The left wall of a small teaching robot carries the switches and gives access to the computer's ports. It slides down between two posts with facing sides 150 mm apart and stands on a beam, all slotted 3.2 mm wide and 2.8 mm deep. Above the ground, the beam's top is at 35 mm, the posts' tops at 135 mm, and the module that rests on them at 138 mm between its 10 mm seats. Unslotted blocks fill the corners up to 35 mm.

The ports lie 24 mm inside the wall, from 12 to 65 mm behind its middle and 37 to 53 mm high; a hand must reach them. The wall holds an M22 emergency stop with a 30 mm head, struck with up to 50 N, an M12 button, an M8 charging jack and a snap-in switch for a 13 x 19.2 mm opening. It should be transparent. Yearly need: 50.

Access to the ports decides the shape. I leave out the whole lower rear corner, from 1.5 mm ahead of the middle to the post and up to 82 mm, so there is 47 mm of height over the beam for a hand and plugs. The wall still stands on 71 mm of its foot and runs in the rear post's slot for about 50 mm.

The switches go in the band above. The stop sits to the rear with its hole 12.8 mm above the opening, the jack above the button, and the snap-in switch near the middle. Round holes are 0.3 mm over their threads.

The material is 3 mm laser-cut acrylic, which suits the slots. A 50 N blow, 24 mm from the rear post, bends the band with about 1,000 N mm. Beside the stop's hole 33.7 mm of height remains, so the stress is about 20 MPa, against some 70 MPa for acrylic.

CAD program (CadQuery, mm):

```python
"""Left wall."""

import cadquery as cq

WHEEL_D = 60
AXLE_Z = WHEEL_D / 2
BEAM = 10
SLOT_DEPTH = 2.8
SHEET, PLATE_W, NOTCH_R = 3, 155, 5
WALL_FOOT, WALL_TOP = AXLE_Z + BEAM / 2 - SLOT_DEPTH, 138
WINDOW_Y, WINDOW_Z, WINDOW_R = -1.5, 82, 2
ROCKER_SWITCH_AT, BUTTON_AT, JACK_AT, STOP_AT = (-5, 107), (21, 106.5), (21, 122.5), (51, 106)
ROCKER_SWITCH_HOLE, BUTTON_D, JACK_D, STOP_D, PANEL_PLAY = (13, 19.2), 12, 8, 22, 0.3


def notched_blank(height, middle):
    """A plate that sits in the slots all round and clears the corner cubes."""
    return (
        cq.Workplane("XY", origin=(0, middle, 0))
        .rect(PLATE_W, height)
        .extrude(SHEET)
        .rarray(PLATE_W, height, 2, 2)
        .circle(NOTCH_R)
        .cutBlind(SHEET)
    )


def wall_blank():
    """The y of a wall is the height over the floor."""
    return notched_blank(WALL_TOP - WALL_FOOT, (WALL_TOP + WALL_FOOT) / 2)


window = (
    cq.Workplane("XY", origin=(WINDOW_Y, 0, 0))
    .box(PLATE_W, WINDOW_Z, SHEET, centered=False)
    .edges("|Z")
    .fillet(WINDOW_R)
)
rocker_switch = cq.Workplane("XY").pushPoints([ROCKER_SWITCH_AT]).rect(*ROCKER_SWITCH_HOLE).extrude(SHEET)

wall = wall_blank().cut(window).cut(rocker_switch)
for place, thread in ((BUTTON_AT, BUTTON_D), (JACK_AT, JACK_D), (STOP_AT, STOP_D)):
    wall = wall.cut(cq.Workplane("XY").pushPoints([place]).circle((thread + PANEL_PLAY) / 2).extrude(SHEET))

result = wall
```
